- Tyre for a 1/24 scale rock crawler that weighs 0.32 kg with its body.
- Wheel: bead seat 19.4 mm in diameter and 13.6 mm wide, between an inboard lip of 20.6 mm and an outboard ring of 21.8 mm, 0.9 mm thick. It is one piece, so the tyre must stretch over the lip. No hole leads through the seat. Glue is allowed.
- Inside: a foam ring, 35.6 mm outside and 8 mm wide, carries the weight.
- The wheel's axis stands 20.5 mm above the ground.
- The body's arch takes at most 45 mm in diameter and 20 mm in width.
- It must grip rock edges with its shoulders as well as its tread, in either direction.
- Torque: up to 0.31 N m when one wheel jams.
- Scuffs on stone must not reach the wheel's outer ring.
- 1,200 a year, all alike.

Grip and stretch both point to soft natural rubber, and 1,200 a year pays for one small mould with a core.

- The tyre is 41 mm across and about 17 mm wide. The carcass is 1.2 mm thick and hollow, to let the foam inside decide how it squashes. Without a vent, gluing both beads would shut the air in. Squashed by 2 mm, that air would bear roughly half of the 0.8 N on each wheel. So a 1 mm hole leads through one sidewall, between two long lugs and below a short one. It is punched before the tyre is glued, and that side goes inboard, away from the stones.
- The beads are about 1.7 mm wide, with the hollow open between them. The foam goes in there, and the core is pulled out the same way. Going over the lip stretches them by 6%.
- Glued at both beads, the tyre has about 207 mm² of bond. A jam puts 310 / 9.7 = 32 N on it, or 0.15 MPa.
- Each side has 36 shoulder lugs, long and short in turn, that run down the sidewall to catch rock edges. Slanted blocks cover the crown. The two sides are offset by half a pitch, so an edge always meets a lug.
- A small rib on each side stands out round the rim and takes the scuffs.

The part in CadQuery (millimetres):

```python
"""Tyre."""

import cadquery as cq

TYRE_R = 20.5
BEAD_HALF = 6.8
RIM_D = 19.4
RING_D = 21.8
LUGS, TREAD_DEPTH, TYRE_WALL = 36, 1, 1.2
VENT_D, VENT_R = 1, 14  # between the rib and the foot of a short lug
AXIS = (0, 0, 0), (0, 0, 1)


def turned(*corners, angle=360):
    """Revolves corners (radius, z) about Z."""
    return cq.Workplane("XZ").polyline(corners).close().revolve(angle, (0, 0, 0), (0, 1, 0))


def carcass(wall):
    """The tyre's body under the tread, or with wall its hollow."""
    bead, crown = RIM_D / 2, TYRE_R - TREAD_DEPTH - wall
    ledge, heel, shoulder = BEAD_HALF - 1.4 * wall, RING_D / 2 + 0.2 + wall / 2, (crown - 0.7, 5.6 - wall / 2)
    return (
        cq.Workplane("XZ")
        .moveTo(heel, -ledge)
        .lineTo(bead - wall, -ledge)
        .lineTo(bead - wall, ledge)
        .lineTo(heel, ledge)
        .threePointArc((15, 7.9 - wall), shoulder)
        .threePointArc((crown, 0), (shoulder[0], -shoulder[1]))
        .threePointArc((15, wall - 7.9), (heel, -ledge))
        .close()
        .revolve(360, (0, 0, 0), (0, 1, 0))
    )


def tread_lugs():
    """Two pitches of tread: on each side slanted blocks, and stepped shoulder lugs that run down the sidewall, a long one and a short one."""
    pitch, half = 360 / LUGS, []
    block = (
        cq.Workplane("YZ", origin=(TYRE_R - 3, 0, 0))
        .polyline([(-1.4, -0.45), (2.65, 3.6), (0.2, 3.6), (-2.6, 0.75)])
        .close()
        .extrude(4)
    )
    crown = turned((TYRE_R - 1.9, -0.5), (TYRE_R, -0.5), (TYRE_R - 0.25, 4), (TYRE_R - 1.9, 4)).intersect(block)
    steps = [(TYRE_R - 1.9, 4.3), (TYRE_R - 0.4, 4.3), (TYRE_R - 0.8, 6.5), (TYRE_R - 1.7, 6.9), (TYRE_R - 1.9, 7.7), (16.6, 8.3)]
    for k, foot in enumerate(([(16.3, 8.6), (14, 8.4), (13.7, 7.3)], [(15.4, 8.3), (15.2, 7.3)])):
        shoulder = turned(*steps, *foot, (17, 6.6), angle=0.62 * pitch)
        half += [crown.rotate(*AXIS, k * pitch), shoulder.rotate(*AXIS, (k + 0.1) * pitch)]
    return half + [lug.mirror("XY").rotate(*AXIS, pitch / 2) for lug in half]


lugs = tread_lugs()
tread = cq.Workplane("XY").newObject(
    [lug.rotate(*AXIS, i * 720 / LUGS).val() for i in range(LUGS // 2) for lug in lugs]
)
tyre = carcass(0).union(tread)
for k in (-1, 1):  # the rib that guards the rim
    tyre = tyre.union(turned((12.2, k * 6.9), (12.3, k * 7.8), (12.8, k * 7.9), (13, k * 7.2)))
tyre = tyre.cut(carcass(TYRE_WALL))

# the vent, punched through the inboard sidewall midway between two long lugs
vent = (
    cq.Workplane("XY")
    .transformed(rotate=(0, 0, 1.9 * 360 / LUGS))
    .moveTo(VENT_R, 0)
    .circle(VENT_D / 2)
    .extrude(-10)
)

result = tyre.cut(vent)
```
